- Job: holds a 5.2 kg battery pack down in the base of an indoor robot. Two straps share the pack, so 4,000 are needed a year.
- Datum: the upper face of the chassis plate, and the pack's centre line.
- The pack is 150 mm wide and 85 mm high, and stands on a 1.5 mm tray. It slides in lengthwise, under the straps.
- The chassis has M4 threads 89 mm to each side of the centre line.
- A foam pad, 100 × 20 mm and 3 mm thick, is glued over the pack and should be squeezed by about a tenth.
- On one of the straps, a cable clip with a 16 × 16 mm foot is glued to each side, about 54 mm up.
- Room: a deck lies 96 mm above the datum, and over one of the straps screw ends stand 3 mm out of its underside. Wheel parts begin 115 mm from the centre line, and beside that same strap a bracket's foot begins at 100 mm.
- Worst load: the robot is laid on its side for repair. The straps stand 50 mm and 100 mm from the pack's middle, so the nearer one takes 34 N and the other 17 N.

A bridge over the pack, open at both ends, lets the battery slide out lengthwise while the straps stay screwed down. I laser cut it from 1.5 mm mild steel, bend it four times into a hat shape and zinc plate it.

Inside it is 152 mm wide, 1 mm more than the pack on each side. The top's underside is 89.2 mm up. The pack's top is at 86.5 mm, so 2.7 mm remains for the 3 mm foam, which is the tenth of squeeze asked for. The strap ends 5 mm under the deck and 2 mm under the screw ends.

It is 24 mm wide, enough for the 20 mm foam and the clip's foot. Its feet reach 97 mm from the centre line, 3 mm short of the bracket, and have 4.5 mm holes.

With the robot on its side, suppose one leg takes everything as a cantilever: 34 N × 44 mm over a section modulus of 9 mm³ gives 166 MPa. The steel yields at 235 MPa.

CAD program (build123d, mm):

```python
"""Battery strap."""

from build123d import *

CLEAR = {3: 3.4, 4: 4.5, 5: 5.5, 6: 6.6, 8: 8.5, 10: 10.5, 12: 12.5}
BATTERY_W = 150
BATTERY_H = 85
BATTERY_PLAY = 1
THIN = 1.5
FOAM_GAP = 2.7


def pair(x, y):
    return [(x, y), (-x, y)]


SIDES = (1, -1)
STRAP_X = 89
FAR = 300


def folded(line, t, plane):
    """The section of a sheet along its middle line, bent at an inner radius of one thickness."""
    points = [Vector(*p) for p in line]
    normals = [(b - a).normalized().rotate(Axis.Z, 90) for a, b in zip(points, points[1:])]
    mitres = [normals[0], *[(m + n) / (1 + m.dot(n)) for m, n in zip(normals, normals[1:])], normals[-1]]
    left, right = ([p + m * s * t / 2 for p, m in zip(points, mitres)] for s in SIDES)
    with BuildSketch(plane) as sketch:
        Polygon(*right, *left[::-1], align=None)
        for k, (m, n) in enumerate(zip(normals, normals[1:]), 1):
            inner, outer = (left, right) if m.cross(n).Z > 0 else (right, left)
            fillet(sketch.vertices().sort_by_distance(inner[k])[0], t)
            fillet(sketch.vertices().sort_by_distance(outer[k])[0], 2 * t)
    return sketch.sketch


def bores(d, points, plane=Plane.XY, reach=FAR):
    """Round holes through the open part, square to a plane."""
    with BuildSketch(plane) as rounds:
        with Locations(*points):
            Circle(d / 2)
    extrude(rounds.sketch, amount=reach, both=True, mode=Mode.SUBTRACT)


side, top = (BATTERY_W + THIN) / 2 + BATTERY_PLAY, BATTERY_H + FOAM_GAP + 1.5 * THIN
half = [(side, top), (side, THIN / 2), (STRAP_X + 8, THIN / 2)]
with BuildPart() as strap:
    extrude(folded([(-x, z) for x, z in half[::-1]] + half, THIN, Plane.XZ), amount=12, both=True)
    bores(CLEAR[4], pair(STRAP_X, 0))

result = strap.part
```
